A solar robot shows that it is charging by an orange light under its hull. Design the window that turns one 3 mm LED into a glow that can be seen from across a room.

Take the LED's axis as datum. The LED points down through the hull's flat underside, and its tip is 2.2 mm below it. The hull is 2 mm thick there and offers no other hole. A leg's hip turns close by, so toward the nose the window may reach 18 mm from the LED at most.

The window carries nothing, but a foot or a finger may knock it. It works indoors and on dry terraces, in the sun. Quantity: 3,000 a year.

The light comes from a single point, so the lens needs length and some depth to spread it. I make it a tub 32 mm long, 10 mm wide and 11 mm deep, centred on the LED. It reaches 16 mm toward the nose, inside the 18 mm limit.

With a 1.4 mm wall, its inner floor lies 9.6 mm below the hull. That leaves 7.4 mm between the LED's tip and the floor for the light to fan out.

It is moulded in orange polycarbonate of a light-diffusing grade, which is tough enough for a knock. A clear grade would not do: the LED's beam would pass straight down to the floor, and from across the room one would see a faint point at best. The diffusing grade scatters the light, so that the side walls glow too. The ends are nearly half round and the lower edge has a 4 mm round, so a foot slides off.

The hull has no holes to spare, so the rim is flat and is bonded to it. The rim is also the parting line: a 2 degree draft lets the tub leave the cavity, and the glue joint hides the line.

The model, in CadQuery:

```python
"""Charge lens."""

import math
import cadquery as cq

CHARGE_LENS = (10, 32, 11)
LENS_WALL = 1.4


def slab(x, y, z0, z1, r, draft):
    """A rib or pocket, x by y at z0, that narrows toward z1."""
    less = abs(z1 - z0) * math.tan(math.radians(draft))
    sections = [
        cq.Sketch()
        .rect(x - 2 * inset, y - 2 * inset)
        .vertices()
        .fillet(r - inset)
        .reset()
        .moved(cq.Location(cq.Vector(0, 0, z)))
        for z, inset in ((z0, 0), (z1, less))
    ]
    return cq.Workplane("XY").placeSketch(*sections).loft(ruled=True)


def charge_lens_body(wall=0):
    w, length, h = CHARGE_LENS
    body = slab(w - 2 * wall, length - 2 * wall, 0, wall - h, r=w / 2 - 0.2 - wall, draft=2)
    return body.faces("<Z").edges().fillet(4 - wall)


result = charge_lens_body().cut(charge_lens_body(LENS_WALL))
```
